This part carries a servo and a camera plate, and tilts with them from 85° down to 65° up. 10,000 a year.

Datum: tilt axis along y; x up, z forward.
- Pivot peg: 4.7 mm across, on the axis, free from y = -15.4 to -18.
- Servo: case 12.2 mm wide and up to 23 long, centred on x = 5.3, z = 0. Its ears bear at y = 6, facing -y, with screw holes at x = 19.2 and -8.6. Stall torque 0.18 N m.
- Bracket arms end 5.1 mm round the axis.
- Camera plate: 40 wide, 35 high, 2 thick. Its lower back edge is at x = -0.5, z = 11.4, and it leans 13° forward. Two slots, 7.7 to 27.7 mm up, have inner edges 14.75 mm from the middle. M2 nuts sit behind it, the innermost 10.5 mm from the middle.
- The plate carries 20 g and comes off by hand.

Everything hangs on a 2 mm ABS wall, 8 mm in front of the axis, which clears the bracket's arms.

Behind it two posts take the servo's ears. Stall torque loads each screw with 0.18 / 0.0278 = 6.5 N. The posts stand 23.2 mm apart, so a 23 mm case still fits, and pockets keep them from sinking. A 2 mm lug with a 5 mm hole runs on the peg.

In front, two wedge ribs 6 mm from the middle set the 13° lean and stay inside the nuts. The plate's lower edge hooks under a 1.3 mm lip. Two walls 1.4 mm thick then catch its slots with barbs that overlap by 0.65 mm, a strain of about 1.5 x 1.4 x 0.65 / 9.2² = 1.6% on fitting. The barbs' upper ends are raked 30°, so they pull the plate onto the ribs.

Windows beside the barbs and lip let the mould's core form them. Only the lug and the posts need slides. The foot also has a small cable hook, which the leads as routed don't use.

CAD program (CadQuery, mm):

```python
"""Cradle."""

import math
import cadquery as cq

SERVO_L = 22.8
SERVO_W = 12.2
SERVO_NOSE = 6.1  # from the output to the nearer end
TILT_TIP = 14
EAR_PITCH = 27.8
SERVO_MID = SERVO_NOSE - SERVO_L / 2
TAP_PILOT = 1.6
DRAFT, FINE_DRAFT, SHUT_DRAFT = 1, 0.6, 3.2
ROOT_R = 0.5
FINE_LEAD_IN = 0.3
HUB_SINK = 0.4
HUB_WEB = 0.8
HORN_ARM_Y = 18.8
RIM_H = 2.4
CASE_PLAY = 0.4
CRADLE_BACK, CRADLE_T, CRADLE_EDGE = 8, 2, 0.5
CRADLE_TOP, CRADLE_SHOULDER, CRADLE_FOOT, CRADLE_R = 31, 3, -6.6, 8
CRADLE_W, CRADLE_NECK, CRADLE_TOE_R = 35.6, 26.6, 2
CLIP_X, CLIP_L, CLIP_Y, CLIP_T, CLIP_H = 15.5, 16, 14.9, 1.4, 11.5
BARB, BARB_Z, BARB_LAND, CLIP_TIP = 0.65, 9.2, 0.4, 1  # the free barb reaches so far over the camera plate
CATCH_L, CATCH_RAKE, CLIP_GRIP = 6, 30, 0.15  # the barb's upper end follows the plate, and its rake, sprung by CLIP_GRIP, draws it onto the ribs
CLIP_WINDOW = 2.8
LEDGE_T, LEDGE_H = 1.2, 2.8
TOP_LEDGE_X, TOP_LEDGE_L = 28.9, 14.5
FOOT_LEDGE_Y, FOOT_LEDGE_L = 4, 7
LIP_L, LIP_T, LIP_PLAY = 1.3, 1.2, 0.15  # the foot ledge hooks over the camera plate's lower edge
RIB_X, RIB_Y, RIB_T = 2.2, 6, 1.2  # two wedge ribs seat the plate, inside its nuts
HOOK_Y, HOOK_GAP, HOOK_MOUTH, HOOK_T, HOOK_W, HOOK_H, HOOK_NOTCH = -7.8, 3.4, 1.8, 1.2, 1.7, 4.8, 3
LUG_T, LUG_R, LUG_HOLE, LUG_BRACE = 2, 4.7, 5, 19
POST_T, POST_R, POST_BRACE, POST_FLARE = 4.2, 2.3, 6.5, 1.5
POST_POCKETS = ((20.9, 5.1, 5), (-8.5, 3.8, 2.2))  # x, z and length; they keep the posts from sinking
POCKET_W, POCKET_DEPTH = 2, 2.8
POST_HEEL = SERVO_W / 2 + 0.3  # the posts flare in the gap between the servo and the cradle
POST_GAP = SERVO_L + CASE_PLAY  # between their heels: it takes micro servo cases up to 23 long
POST_KNEE, POST_TOE = (-11, 4.5), (-8.2, CRADLE_BACK)  # the lower post stands out below the cradle
CRADLE_FACE = CRADLE_BACK + CRADLE_T
PLATE_H = 35
PLATE_T = 2
PLATE_SLOT_Y = 14.75  # the slots' inner edges, on which the barbs bear
PLATE_FOOT, PLATE_LEAN = (-0.5, 11.4), math.radians(13)  # it lies on the ribs, its lower edge under the lip and its face under the barbs
HUB_SEAT = HUB_SINK + HUB_WEB  # from a horn's face to the spline's tip
HORN_Y = HORN_ARM_Y + RIM_H
TILT_EARS = HORN_Y - HUB_SEAT - TILT_TIP
PLATE_SEAT = cq.Plane(
    origin=(PLATE_FOOT[0], 0, PLATE_FOOT[1]),
    xDir=(math.cos(PLATE_LEAN), 0, math.sin(PLATE_LEAN)),
    normal=(-math.sin(PLATE_LEAN), 0, math.cos(PLATE_LEAN)),
)  # in the cradle
EAR_X = [SERVO_MID + side * EAR_PITCH / 2 for side in (-1, 1)]


def tan(angle):
    return math.tan(math.radians(angle))


def side_plane(y):
    """A plane across y with the piece's own x and z; its normal is -y."""
    return cq.Workplane("XZ", origin=(0, y, 0))


def end_plane(x):
    """A plane across x with the piece's own y and z; its normal is +x."""
    return cq.Workplane("YZ", origin=(x, 0, 0))


def on_plate(up, out):
    """The cradle's (x, z) of a point so far up the camera plate and so far out from its back."""
    spot = PLATE_SEAT.toWorldCoords((up, 0, out))
    return spot.x, spot.z


def tangent_point(centre, radius, point, hand):
    """Where a line from the point touches the circle."""
    dx, dy = point[0] - centre[0], point[1] - centre[1]
    angle = math.atan2(dy, dx) + hand * math.acos(radius / math.hypot(dx, dy))
    return centre[0] + radius * math.cos(angle), centre[1] + radius * math.sin(angle)


def trapezoid(x, y, width, height, draft):
    """The corners of a trapezoid that stands on (x, y) and narrows upwards."""
    foot, top = width / 2, width / 2 - height * tan(draft)
    return [(x - foot, y), (x + foot, y), (x + top, y + height), (x - top, y + height)]


def outline(*points):
    """A polygon that faces +z whichever way round it is given; a third number rounds that corner."""
    corners = [p[:2] for p in points]
    area = sum(a[0] * b[1] - a[1] * b[0] for a, b in zip(corners, corners[1:] + corners[:1]))
    if area < 0:
        corners.reverse()
    shape = cq.Sketch().polygon([*corners, corners[0]])
    for p in points:
        if len(p) == 3:
            shape = shape.reset().vertices(cq.selectors.NearestToPointSelector((p[0], p[1], 0))).fillet(p[2])
    return shape.reset()


def hook_room():
    """The arch inside the cable hook, and the notch in the cradle's lower edge beneath it."""
    spring = CRADLE_FACE + HOOK_H - HOOK_T - HOOK_GAP / 2
    foot = HOOK_GAP / 2 + (spring - CRADLE_BACK) * tan(SHUT_DRAFT)
    flanks = (
        side_plane(0)
        .polyline(trapezoid(CRADLE_FOOT + HOOK_NOTCH / 2, CRADLE_BACK, HOOK_NOTCH, CRADLE_T + HOOK_H, SHUT_DRAFT))
        .close()
        .extrude(CRADLE_W)
    )
    return (
        end_plane(CRADLE_FOOT)
        .moveTo(HOOK_Y - foot, CRADLE_BACK)
        .lineTo(HOOK_Y + foot, CRADLE_BACK)
        .lineTo(HOOK_Y + HOOK_GAP / 2, spring)
        .threePointArc((HOOK_Y, spring + HOOK_GAP / 2), (HOOK_Y - HOOK_GAP / 2, spring))
        .close()
        .extrude(HOOK_NOTCH)
        .intersect(flanks)
    )


def cable_hook():
    radius = HOOK_GAP / 2 + HOOK_T
    spring = CRADLE_FACE + HOOK_H - radius
    mouth = end_plane(CRADLE_FOOT).center(HOOK_Y, spring).rect(HOOK_MOUTH, 4 * HOOK_H).extrude(HOOK_NOTCH)
    flanks = (
        side_plane(0)
        .polyline(trapezoid(CRADLE_FOOT + HOOK_NOTCH / 2, CRADLE_FACE, HOOK_W, HOOK_H, DRAFT))
        .close()
        .extrude(CRADLE_W)
    )
    return (
        end_plane(CRADLE_FOOT)
        .moveTo(HOOK_Y - radius, spring - HOOK_H)
        .lineTo(HOOK_Y + radius, spring - HOOK_H)
        .lineTo(HOOK_Y + radius, spring)
        .threePointArc((HOOK_Y, spring + radius), (HOOK_Y - radius, spring))
        .close()
        .extrude(HOOK_NOTCH)
        .cut(mouth)
        .intersect(flanks)
    )


def clip_wall():
    """The clip wall at +y, before the room under its barb is cut; drawn free. Its tip is a ramp."""
    barb, outer = PLATE_SLOT_Y - BARB, CLIP_Y + CLIP_T - CLIP_H * tan(FINE_DRAFT)
    foot = CLIP_Y + CLIP_T + 2 * ROOT_R
    section = [(barb, -ROOT_R), (foot, -ROOT_R), (foot, 0), (CLIP_Y + CLIP_T, 0, ROOT_R), (outer, CLIP_H), (outer - CLIP_TIP, CLIP_H), (barb, BARB_Z + BARB_LAND)]
    ends = (
        side_plane(0)
        .polyline(trapezoid(CLIP_X, CRADLE_FACE, CLIP_L, CLIP_H, SHUT_DRAFT))
        .close()
        .extrude(-CRADLE_W)
    )
    return (
        end_plane(CLIP_X - CLIP_L)
        .placeSketch(outline(*[(y, CRADLE_FACE + z, *radius) for y, z, *radius in section]))
        .extrude(2 * CLIP_L)
        .intersect(ends)
    )


def clip_catch():
    """What stays under the upper end of the barb at +y: its raked underside runs along the edge of the camera plate's slot."""
    edge, start = PLATE_SLOT_Y - CLIP_GRIP, CLIP_X + CLIP_L / 2 - CATCH_L
    rise = CLIP_WINDOW * tan(CATCH_RAKE)
    reach = (
        side_plane(0)
        .polyline([(start, CRADLE_FACE), (CRADLE_TOP, CRADLE_FACE), (CRADLE_TOP, CRADLE_FACE + CLIP_H), (start - CLIP_H * tan(SHUT_DRAFT), CRADLE_FACE + CLIP_H)])
        .close()
        .extrude(-CRADLE_W)
    )
    return (
        cq.Workplane(cq.Plane(origin=PLATE_SEAT.origin, xDir=(0, 1, 0), normal=PLATE_SEAT.xDir))
        .polyline([(edge + CLIP_WINDOW, PLATE_T - rise), (edge + CLIP_WINDOW, CLIP_H), (edge - CLIP_WINDOW, CLIP_H), (edge - CLIP_WINDOW, PLATE_T + rise)])
        .close()
        .extrude(PLATE_H)
        .intersect(reach)
    )


def clip_room():
    """The window beside the clip wall at +y and the room under its barb, tapering from the cradle's back."""
    taper, top = tan(SHUT_DRAFT), CRADLE_FACE + BARB_Z
    ends = (
        side_plane(0)
        .polyline(trapezoid(CLIP_X, CRADLE_BACK, CLIP_L + 2 * CRADLE_T * taper, CRADLE_T + CLIP_H, SHUT_DRAFT))
        .close()
        .extrude(-CRADLE_W)
    )
    return (
        end_plane(CLIP_X - CLIP_L)
        .polyline([(CLIP_Y - CLIP_WINDOW - CRADLE_T * taper, CRADLE_BACK), (CLIP_Y + CRADLE_T * tan(FINE_DRAFT), CRADLE_BACK),
                   (CLIP_Y - BARB_Z * tan(FINE_DRAFT), top), (CLIP_Y - CLIP_WINDOW + BARB_Z * taper, top)])
        .close()
        .extrude(2 * CLIP_L)
        .intersect(ends)
        .cut(clip_catch())
    )


def across_foot_ledge(*section):
    """A section in (x, z) over the foot ledge's length, which tapers from the cradle's back."""
    ends = (
        end_plane(-FOOT_LEDGE_L)
        .polyline(trapezoid(FOOT_LEDGE_Y, CRADLE_BACK, FOOT_LEDGE_L + 2 * CRADLE_T * tan(SHUT_DRAFT), CLIP_H, SHUT_DRAFT))
        .close()
        .extrude(2 * FOOT_LEDGE_L)
    )
    return side_plane(FOOT_LEDGE_Y + FOOT_LEDGE_L).placeSketch(outline(*section)).extrude(2 * FOOT_LEDGE_L).intersect(ends)


def foot_ledge():
    """The ledge on which the camera plate's lower edge butts, with its lip, before the room under that is cut."""
    heel, tip = on_plate(0, PLATE_T)[0] - LEDGE_T - 0.2, on_plate(LIP_L, PLATE_T + LIP_PLAY)
    top, sunk = tip[1] + LIP_T, CRADLE_FACE - ROOT_R
    return across_foot_ledge((heel - 2 * ROOT_R, sunk), (heel - 2 * ROOT_R, CRADLE_FACE), (heel, CRADLE_FACE, ROOT_R), (heel + (top - CRADLE_FACE) * tan(DRAFT), top, ROOT_R),
                             (tip[0] - LIP_T * tan(DRAFT), top, ROOT_R), tip, (tip[0], sunk))


def lip_room():
    """The room under the lip, and the window through which the mould forms it."""
    corner, tip = on_plate(0, PLATE_T + LIP_PLAY), on_plate(LIP_L, PLATE_T + LIP_PLAY)
    return across_foot_ledge((corner[0] - (corner[1] - CRADLE_BACK) * tan(FINE_DRAFT), CRADLE_BACK), corner, tip, (tip[0] + (tip[1] - CRADLE_BACK) * tan(SHUT_DRAFT), CRADLE_BACK))


def seat_ribs():
    """Two wedges under the camera plate, which run into the top ledge."""
    above = cq.Workplane(PLATE_SEAT).box(2 * PLATE_H, CRADLE_W, PLATE_H, centered=(True, True, False))
    return (
        cq.Workplane("XY", origin=(0, 0, CRADLE_FACE))
        .pushPoints([(RIB_X, -RIB_Y), (RIB_X, RIB_Y)])
        .rect(TOP_LEDGE_X - RIB_X, RIB_T, centered=(False, True))
        .extrude(CLIP_H, taper=FINE_DRAFT)
        .cut(above)
    )


def pivot_lug():
    brace, shoulder, outside = (LUG_BRACE, CRADLE_BACK), (CRADLE_SHOULDER, CRADLE_BACK), -CRADLE_W / 2
    tip = LUG_T - (CRADLE_BACK + LUG_R) * tan(FINE_DRAFT)
    drafted = (
        end_plane(-LUG_BRACE)
        .polyline([(outside, CRADLE_BACK), (outside + LUG_T, CRADLE_BACK), (outside + tip, -LUG_R - 0.1), (outside, -LUG_R - 0.1)])
        .close()
        .extrude(2 * LUG_BRACE)
    )
    return (
        side_plane(outside)
        .moveTo(*shoulder)
        .lineTo(*tangent_point((0, 0), LUG_R, shoulder, 1))
        .tangentArcPoint(tangent_point((0, 0), LUG_R, brace, -1), relative=False)
        .lineTo(*brace)
        .close()
        .moveTo(0, 0)
        .circle(LUG_HOLE / 2)
        .extrude(-LUG_T)
        .intersect(drafted)
    )


def ear_posts():
    """Two posts for the tilt servo's ears, with their pilot holes."""
    upper, lower = -EAR_X[0], -EAR_X[1]
    back, deep = TILT_EARS - POST_T, POST_HEEL + POST_R
    posts = side_plane(TILT_EARS)
    for x, way, outer in ((upper, 1, [(upper + POST_BRACE, CRADLE_BACK)]), (lower, -1, [POST_TOE, POST_KNEE])):
        heel = (way * POST_GAP / 2 - SERVO_MID, POST_HEEL)
        posts = (
            posts.polyline([*outer, tangent_point((x, 0), POST_R, outer[-1], -way)])
            .tangentArcPoint(tangent_point((x, 0), POST_R, heel, way), relative=False)
            .lineTo(*heel)
            .lineTo(heel[0] - way * 2 * POST_FLARE, CRADLE_BACK)
            .close()
            .moveTo(x, 0)
            .circle(TAP_PILOT / 2)
        )
    # drafted flanks, clear of the servo's case
    case = (
        side_plane(TILT_EARS)
        .polyline(trapezoid(-SERVO_MID, POST_HEEL - deep, POST_GAP + 2 * deep * tan(DRAFT), deep, DRAFT))
        .close()
        .extrude(2 * POST_T)
    )
    drafted = (
        end_plane(-CRADLE_TOP)
        .polyline([(TILT_EARS, CRADLE_BACK), (TILT_EARS, -2 * POST_R), (back + 2 * POST_R * tan(DRAFT), -2 * POST_R), (back - CRADLE_BACK * tan(DRAFT), CRADLE_BACK)])
        .close()
        .extrude(2 * CRADLE_TOP)
    )
    posts = posts.extrude(2 * POST_T).cut(case).intersect(drafted)
    for x, z, length in POST_POCKETS:
        posts = posts.cut(side_plane(TILT_EARS).center(x, z).slot2D(length, POCKET_W).extrude(POCKET_DEPTH, taper=DRAFT))
    for x in (upper, lower):
        posts = posts.cut(
            cq.Workplane(obj=cq.Solid.makeCone(TAP_PILOT / 2 + FINE_LEAD_IN, TAP_PILOT / 2, FINE_LEAD_IN, cq.Vector(x, TILT_EARS, 0), cq.Vector(0, -1, 0)))
        )
    return posts


edge = [(CRADLE_FOOT, CRADLE_NECK / 2, CRADLE_TOE_R), (CRADLE_SHOULDER, CRADLE_NECK / 2, 0.6), (CRADLE_SHOULDER, CRADLE_W / 2), (CRADLE_TOP, CRADLE_W / 2, CRADLE_R)]
cradle = (
    cq.Workplane("XY", origin=(0, 0, CRADLE_BACK))
    .placeSketch(outline(*edge, *[(p[0], -p[1], *p[2:]) for p in edge[::-1]]))
    .extrude(CRADLE_T)
    .edges(">Z")
    .fillet(CRADLE_EDGE)
)

# top ledge, and the ribs on which the camera plate lies
top_ledge = cq.Workplane("XY", origin=(TOP_LEDGE_X, 0, CRADLE_FACE)).rect(LEDGE_T, TOP_LEDGE_L).extrude(LEDGE_H, taper=DRAFT)
roots = cq.selectors.BoxSelector(
    (RIB_X - 0.1, -TOP_LEDGE_L / 2 - 0.1, CRADLE_FACE - 0.1),
    (TOP_LEDGE_X + LEDGE_T / 2 + 0.1, TOP_LEDGE_L / 2 + 0.1, CRADLE_FACE + 0.1),
    boundingbox=True,
)
cradle = cradle.union(top_ledge).union(seat_ribs()).edges(roots).fillet(ROOT_R)
cradle = cradle.union(foot_ledge()).cut(lip_room())

# two clip walls, each beside a window that leaves its barb free for the mould
wall, room = clip_wall(), clip_room()
cradle = cradle.union(wall).union(wall.mirror("XZ"))
cradle = cradle.cut(room).cut(room.mirror("XZ"))

# opens the notch to the edge
notch = (
    end_plane(CRADLE_FOOT)
    .polyline(trapezoid(HOOK_Y, CRADLE_BACK, HOOK_GAP + 2 * (CRADLE_T + HOOK_H - HOOK_T - HOOK_GAP / 2) * tan(SHUT_DRAFT), CRADLE_T, SHUT_DRAFT))
    .close()
    .extrude(HOOK_NOTCH / 2)
)
cradle = cradle.union(cable_hook()).cut(notch).cut(hook_room())
cradle = cradle.union(pivot_lug()).union(ear_posts())

result = cradle
```
